- The upright of a reception robot: it carries a large display, a head and two arms, and hides the leads that climb to them.
- Datum: its lower end, welded to a foot plate. A top plate is welded on 707 mm up.
- Display brackets: two plates 43 mm apart, one on each side, held by M6 at 458 and 548 mm. The display is 6 kg, 0.21 m ahead.
- Left side: a computer's tray, M4 on 24 × 146 mm, centred at 263 mm. Right side: a voice module, M4 at 213 and 313 mm.
- Leads leave at 108 mm on the left and at 408 mm on both sides; their plugs need 22 mm.
- Worst push: 60 N at the head, 1,100 mm up. The inside cannot be reached for nuts.
- Indoors. 200 a year.

A closed section hides the leads and resists twist when someone pulls an arm forward. I take stock box section, 40 × 60 × 2 mm, sawn to 707 mm.

The 60 mm side runs fore and aft, where the load is greatest: 60 N × 1.1 m plus 12 N m from the display is 78 N m. Over 6,140 mm³ that is 13 MPa. The top moves about 0.3 mm under the push, so stiffness is also in hand.

The 40 mm width suits the brackets. Blind rivet nuts have flanges 1.5 mm thick, and one on each side makes up the 43 mm. They need only outside access: 6 mm holes for M4 and 9 mm holes for M6.

The three lead holes are 22 mm, each through one wall only, at mid-depth, where fore-and-aft bending stress is lowest. All holes are drilled in a jig, and the tube is powder coated after welding.

The part in FreeCAD (millimetres):

```python
"""Mast tube."""

import math

import FreeCAD as App
import Part
from FreeCAD import Vector

SLOT_TOP = 220
DISPLAY_H = 616
DISPLAY_T = 17
DISPLAY_LEAN = 15
DISPLAY_Z = 442
BRACKET_BOLTS = 90
NECK_Y = 18
ROOF_T = 3
UPPER_LOW = SLOT_TOP + ROOF_T
UPPER_T = 3
FOOT_T = 6
FOOT_LOW = UPPER_LOW + UPPER_T
MAST_W, MAST_D, MAST_WALL, MAST_CORNER, MAST_Y = 40, 60, 2, 4, NECK_Y
MAST_LOW = FOOT_LOW + FOOT_T
MAST_TOP = 939
TRAY_Z = 495
TRAY_PITCH = (24, 146)
VOICE_PITCH = 100
WAY_D = 22
MAST_WAYS = ((1, 340), (1, 640), (-1, 640))
RIVET_HOLE = {4: 6, 6: 9}
SIDES = (1, -1)  # the robot's left is +x


def sin(angle):
    return math.sin(math.radians(angle))


def cos(angle):
    return math.cos(math.radians(angle))


def grid(pitch, x=0, y=0):
    """Four corners of a rectangle."""
    return [(x + i * pitch[0] / 2, y + j * pitch[1] / 2) for i in SIDES for j in SIDES]


MOUNT_Z = DISPLAY_Z + DISPLAY_H / 2 * cos(DISPLAY_LEAN) - DISPLAY_T * sin(DISPLAY_LEAN)


def rounded_box(w, h, corner, length):
    box = Part.makeBox(w, h, length, Vector(-w / 2, -h / 2, 0))
    uprights = [e for e in box.Edges if abs(e.CenterOfMass.z - length / 2) < 1e-6]
    return box.makeFillet(corner, uprights)


def box_section(w, h, wall, corner, length):
    outside = rounded_box(w, h, corner, length)
    inside = rounded_box(w - 2 * wall, h - 2 * wall, corner - wall, length)
    return outside.cut(inside)


BRACKET_BOLT_PLACES = [(MAST_Y, MOUNT_Z + s * BRACKET_BOLTS / 2) for s in SIDES]


def on_mast(side, y, z):
    """A seat on a side of the mast; z points away from it."""
    return App.Placement(Vector(side * MAST_W / 2, y, z), App.Rotation(Vector(0, 1, 0), side * 90))


TRAY_SEATS = [(1, y, z) for y, z in grid(TRAY_PITCH, MAST_Y, TRAY_Z)]
VOICE_SEATS = [(-1, MAST_Y, TRAY_Z + s * VOICE_PITCH / 2) for s in SIDES]
BRACKET_SEATS = [(s, y, z) for s in SIDES for y, z in BRACKET_BOLT_PLACES]
MAST_HOLES = [(seat, RIVET_HOLE[4]) for seat in TRAY_SEATS + VOICE_SEATS] + [(seat, RIVET_HOLE[6]) for seat in BRACKET_SEATS] + [((s, MAST_Y, z), WAY_D) for s, z in MAST_WAYS]
MAST = App.Placement(Vector(0, MAST_Y, MAST_LOW), App.Rotation())


def make_mast_tube():
    mast = box_section(MAST_W, MAST_D, MAST_WALL, MAST_CORNER, MAST_TOP - MAST_LOW)
    holes = []
    for seat, d in MAST_HOLES:
        hole = Part.makeCylinder(d / 2, 3 * MAST_WALL, Vector(0, 0, -1.5 * MAST_WALL))
        holes.append(hole.transformed((MAST.inverse() * on_mast(*seat)).toMatrix()))
    return mast.cut(holes)


result = make_mast_tube()
Part.show(result)
```
